This door closes the vacuum chamber of a benchtop plasma cleaner. The atmosphere clamps it with 3 kN, and the operator watches the glow through it.

Datum: centre of the inner face; x right, z up.
- Flange: 229 mm square, to be covered; mouth 146 x 96 mm. Gap under vacuum 0.1 mm.
- Door O-ring: 190 x 5 mm, squeezed 20 to 28%, kept in the open door.
- Hinge: M3 screws into the left edge at z ±38 and ±101.6, 6.35 mm from the inner face.
- Window: 32 mm view; O-ring 36 x 2.5 mm; pane 0.2 mm off the door. Its ring has four M5 screws on a 66.7 mm circle, reaching 7 mm in.
- Switch plunger: meets the inner face at (76.2, 101.6).
- Optional catch: M3 threads in front at x 105, z -58.25 and -108.25.
- Earth lead: M4, lower edge, x -75.
- Oxygen plasma inside.
- 150 a year.

The window's screws set the thickness. Their M5 threads must be blind, or they would leak, and their core holes are 10.3 mm deep. Plate of 12.7 mm leaves 2.4 mm of metal before the vacuum side. The door is milled on both faces from aluminium 6061-T6.

The main O-ring lies on a 195 mm circle, outside the mouth, which spans less than 175 mm across its corners. Its dovetail groove is 3.8 mm deep, so the squeeze is (5 - 3.8 - 0.1)/5 = 22%. The groove's mouth is 4.6 mm wide, less than the cord, so the ring stays in when the door opens. A 10 mm pocket at the bottom lets the dovetail cutter in and vents the groove. It has the groove's depth, so the floor under the ring is unbroken.

The window's groove is 1.7 mm deep: (2.5 - 1.7 - 0.2)/2.5 = 24%.

The outside is powder coated. The inner face, the grooves, and the window's hole with its rim stay bare, as no paint should meet plasma or a seal, and so do the earth point and the strip under the hinge.

The model, in build123d:

```python
"""Door."""

import math
from build123d import *

UP = (0, 0, 1)
DOWN = (0, 0, -1)
FRONT = (0, -1, 0)
BACK = (0, 1, 0)
RIGHT = (1, 0, 0)
CUT = Mode.SUBTRACT
BOTH = (-1, 1)
PITCH = {3: 0.5, 4: 0.7, 5: 0.8, 6: 1}
CORE_RUN = 2.5  # pitches of core hole beyond a blind thread
DOVETAIL_ANGLE = 60
FLANGE = 229
FLANGE_T = 12.7
PLATE_EDGE = 0.8
DOOR_T, DOOR_GAP = 12.7, 0.1  # drawn as the vacuum holds it; vented, it lies on its O-ring, 1 further out
DOOR_Y = -FLANGE_T - DOOR_GAP
SEAL_BORE, SEAL_CORD = 190, 5  # stock FKM: a push of 15 to 25 N at the free edge beds it all round
SEAL_DEPTH, SEAL_FLOOR, SEAL_ENTRY = 3.8, 9, 10  # dovetail
SEAL_GROOVE = ((SEAL_BORE + SEAL_CORD) / 2, SEAL_FLOOR, SEAL_DEPTH, SEAL_ENTRY)
HINGE_Y = -FLANGE_T - DOOR_GAP / 2
LEAF_SCREW = 6.4
LEAF_TAP = 8
DOOR_BOND_X, DOOR_BOND_TAP = -75, 8  # an earth lead lies under door and flange
DOOR_SCREW_Z = (-101.6, -38, 38, 101.6)
RING_PCD = 66.7
SIGHT_D = 32
RING_TAP = 8.3
WINDOW_GROOVE = (35.6, 42.4, 1.7)
CATCH_H = 62.5
KNOB_HOLES = 50
CATCH_Z = (CATCH_H - FLANGE) / 2
KNOB_X = 105
KNOB_TAP = 6


def facing(point, way=UP, across=None):
    return Plane(origin=point, z_dir=way, x_dir=across or (BACK if way[0] else RIGHT))


def at(point, way=UP, across=None):
    """The place of a piece whose own z axis points along way."""
    return Location(facing(point, way, across))


def span(size, middle=0):
    return middle - size / 2, middle + size / 2


def corners(a, b=None):
    return [(i * a / 2, k * (b or a) / 2) for i in BOTH for k in BOTH]


def rods(d, starts, way, length, mode=Mode.ADD):
    with Locations(*[at(p, way) for p in starts]):
        Cylinder(d / 2, length, align=(Align.CENTER, Align.CENTER, Align.MIN), mode=mode)


def drill(d, starts, way, depth):
    rods(d, starts, way, depth, CUT)


def tap(d, starts, way, depth):
    """Blind metric threads with their deeper core holes."""
    drill(d - PITCH[d], starts, way, depth + CORE_RUN * PITCH[d])
    drill(d, starts, way, depth)


def turned(profile, start=(0, 0, 0), way=UP, mode=Mode.ADD):
    """Revolves an outline of (radius, height) about an axis."""
    with BuildSketch(Plane(at(start, way) * Location(Plane.XZ))) as section:
        Polygon(*profile, align=None)
    revolve(section.sketch, Axis(start, way), mode=mode)


def face_groove(inner, outer, depth, start=(0, 0, 0), way=UP):
    turned([(inner / 2, 0), (outer / 2, 0), (outer / 2, depth), (inner / 2, depth)], start, way, CUT)


def dovetail_mouth(floor, depth):
    return floor - 2 * depth / math.tan(math.radians(DOVETAIL_ANGLE))


def dovetail(r, floor, depth, entry, way, side):
    """A ring groove that keeps its O-ring; a pocket on one side lets the cutter in and vents the groove."""
    turned([*[(x, 0) for x in span(dovetail_mouth(floor, depth), r)], *[(x, depth) for x in span(-floor, r)]], way=way, mode=CUT)
    drill(entry, [tuple(Vector(side) * r)], way, depth)


RING_SCREWS = corners(RING_PCD * math.sin(math.radians(45)))

with BuildPart() as door:  # its inner face, y = 0, the window's groove with all inside it, and the strip under the hinge leaf are masked when it is coated
    with BuildSketch(Plane.XZ):
        Rectangle(FLANGE, FLANGE)
    extrude(amount=DOOR_T)
    chamfer(door.edges().filter_by(Plane.XZ), PLATE_EDGE)
    drill(SIGHT_D, [(0, 0, 0)], FRONT, DOOR_T)
    dovetail(*SEAL_GROOVE, FRONT, DOWN)
    face_groove(*WINDOW_GROOVE, (0, -DOOR_T, 0), BACK)
    tap(5, [(x, -DOOR_T, z) for x, z in RING_SCREWS], BACK, RING_TAP)
    tap(3, [(KNOB_X, -DOOR_T, z) for z in span(KNOB_HOLES, CATCH_Z)], BACK, KNOB_TAP)  # for a knob catch, which this machine lacks
    tap(3, [(-FLANGE / 2, HINGE_Y - LEAF_SCREW - DOOR_Y, z) for z in DOOR_SCREW_Z], RIGHT, LEAF_TAP)
    tap(4, [(DOOR_BOND_X, -DOOR_T / 2, -FLANGE / 2)], UP, DOOR_BOND_TAP)  # in a masked spot

result = door.part
```
